Requirements for the end closure of a submerged 110 W motor. The same part must serve both ends, so 30,000 are needed a year.

Datum: the end face of the motor's tube, positive outward.

- Tube: 72 bore, 75 outside. Seal with an O-ring 67.5 × 2.5.
- Bearing: 608 (22 × 7), outer face at 15 at one end; at the other it is at 14.4, with a spring washer, 0.6 high as fitted, between it and the shoulder at 15. Its outer ring must slide, as the washer takes up length.
- Shaft seal: 7 × 22 × 7, from 17 to 24.
- Four M4 rods parallel to the shaft at radius 43, at 45° and every 90°. Each pulls 0.6 kN, permanently.
- Side port: M12 × 1.5 with a flat sealing seat at radius 35, centred at 14. It takes a connector at one end and a plug at the other.
- Water to 2 m deep outside; warm brush gear inside.
- Shaft speed 3,000 rpm.

The rods pull for the motor's whole life, so creep and swelling rule out the cheaper plastics. PPS with 40% glass takes up hardly any water and stays stiff when warm.

The cap is moulded, but moulding alone won't hold the fits. The pilot and bearing seat are moulded with 0.2 mm of stock, then turned in one chucking with the O-ring groove, which also keeps them concentric. The bearing seat is 22.01 mm, so the ring slides. The groove floor is 68 mm in a 72 mm bore: a 2 mm gap for a 2.5 mm ring, or 20% squeeze.

The rods lie 5.5 mm outside the tube. An ear 4.5 mm thick and 17 mm wide would alone see 600 × 5.5 ÷ 57 = 58 MPa of steady bending. Two gussets on each ear therefore carry the pull up into the domed body.

A slide forms the port's flat seat, and its thread is tapped in a jig.

CAD program (build123d, mm):

```python
"""Motor cap."""

from functools import cache
from math import copysign, cos, hypot, radians, sin
from build123d import *

CAP_L, SPIGOT, BEARING_AT, PORT_AT, PORT_R = 24, 8.4, 8, 14, 35
BEARING_SEAT = 22.01
PILOT_D, RING_GROOVE, RING_FLOOR = 71.84, (-6.9, -3.6), 68
TIE_R = 43
TIE_EAR = 4.5
CUT = Mode.SUBTRACT
SPARE = Mode.PRIVATE


def sketch(corners, at=Plane.XY, grow=0.0):
    """A face through corners (u, v) or (u, v, radius), grown outward by grow."""
    points = [Vector(c[0], c[1]) for c in corners]
    hand = copysign(1, sum(a.cross(b).Z for a, b in zip(points, points[1:] + points[:1])))
    stops = []
    for k, corner in enumerate(corners):
        into, out = (points[k] - points[k - 1]).normalized(), (points[(k + 1) % len(points)] - points[k]).normalized()
        turn, normal = into.cross(out).Z / (1 + into.dot(out)), Vector((into + out).Y, -(into + out).X) * hand
        tip = points[k] + normal * (grow / (1 + into.dot(out)))
        radius = corner[2] if len(corner) > 2 else 0
        if radius:
            radius = max(radius + grow * copysign(1, turn * hand), 0.3)
            stops.append((tip - into * (radius * abs(turn)), tip + (out - into).normalized() * (radius * (hypot(1, turn) - 1)), tip + out * (radius * abs(turn))))
        else:
            stops.append((tip,))
    edges = []
    for here, there in zip(stops, stops[1:] + stops[:1]):
        if len(here) == 3:
            edges.append(Edge.make_three_point_arc(*here))
        if (there[0] - here[-1]).length > 1e-6:
            edges.append(Edge.make_line(here[-1], there[0]))
    return Face(Wire(edges)).moved(at.location)


def rect(u0, u1, v0, v1, radius=0):
    return [(u0, v0, radius), (u1, v0, radius), (u1, v1, radius), (u0, v1, radius)]


def section(profile, at=Plane.XY):
    """The half section (r, z) of a round feature about the normal of at, and that axis."""
    return sketch(profile, Plane(origin=at.origin, x_dir=at.x_dir, z_dir=-at.y_dir)), Axis(at.origin, at.z_dir)


def pad(corners, w0, w1, grow0=0.0, grow1=0.0, at=Plane.XY, mode=Mode.ADD):
    """Extrudes corners from w0 to w1; the two growths give it its draft."""
    if grow0 == grow1:
        return extrude(sketch(corners, at.offset(w0), grow0), w1 - w0, dir=at.z_dir, mode=mode)
    return loft([sketch(corners, at.offset(w0), grow0), sketch(corners, at.offset(w1), grow1)], ruled=True, mode=mode)


def boss(places, w0, w1, d0, d1=None, at=Plane.XY, mode=Mode.ADD):
    """A round boss or hole at each place, from d0 across at w0 to d1 at w1."""
    steps = [section([(0, w0), (d0 / 2, w0), ((d1 or d0) / 2, w1), (0, w1)], Plane(at.from_local_coords(place), at.x_dir, at.z_dir)) for place in places]
    return add([Solid.revolve(face, 360, axis) for face, axis in steps], mode=mode)


def ties(turn=0):
    return [(TIE_R * cos(radians(45 + 90 * k + turn)), TIE_R * sin(radians(45 + 90 * k + turn))) for k in range(4)]


@cache
def cap_moulding(stock=0.0):
    """z = 0 lies on the can's end; the port looks toward +x. Pilot, groove and bearing seat are turned from the stock."""
    seat, pilot, bore = BEARING_AT + 7, PILOT_D / 2 + stock, BEARING_SEAT / 2 - stock
    with BuildPart() as cap:
        revolve(*section([
            (31.7, -SPIGOT), (pilot - 0.4, -SPIGOT), (pilot, 0.6 - SPIGOT), (pilot + stock / 2, 0), (39.5, 0), (39.5, 3), (34.3, 3), (34, CAP_L, 4), (11.4, CAP_L), (10.99, CAP_L - 0.6), (10.99, seat + 2),
            (9.4, seat + 2), (9.4, seat), (bore, seat), (bore, BEARING_AT + 0.4), (bore + 0.4, BEARING_AT), (13.8, BEARING_AT), (14, CAP_L - 3), (31.3, CAP_L - 3, 1.5)]))
        with BuildPart(mode=SPARE) as ear:  # two gussets carry the rod's pull into the dome
            pad([(32.6, -9), (TIE_R + 5, -7.4, 2), (TIE_R + 5, 7.4, 2), (32.6, 9)], 0, TIE_EAR)
            slope = pad([(32, TIE_EAR), (TIE_R + 3, TIE_EAR), (32, 18)], -9, 9, at=Plane.XZ, mode=SPARE)
            add([slope & pad(rect(32.6, TIE_R + 4, v - 0.8, v + 0.8), TIE_EAR, 18, 0.15, 0, mode=SPARE) for v in (-6.4, 6.4)])
        add([ear.part.rotate(Axis.Z, 45 + 90 * k) for k in range(4)])
        pad(rect(31.5, PORT_R, -9.5, 9.5), 3, CAP_L - 0.5, 0, 0)
        pad([(30.9, -7.5), (33, -7.5), (33, 7.5), (30.9, 7.5)], 4, CAP_L - 2, 0, 0.2)
        boss(ties(), 0, TIE_EAR, 4.4, mode=CUT)
    return cap.part


@cache
def make_motor_cap():
    with BuildPart() as cap:
        add(cap_moulding())
        revolve(*section(rect(RING_FLOOR / 2, 37, *RING_GROOVE)), mode=CUT)
        boss([(0, PORT_AT)], 29, PORT_R + 1, 12, at=Plane.YZ, mode=CUT)  # M12 x 1.5
    return cap.part


result = make_motor_cap()
```
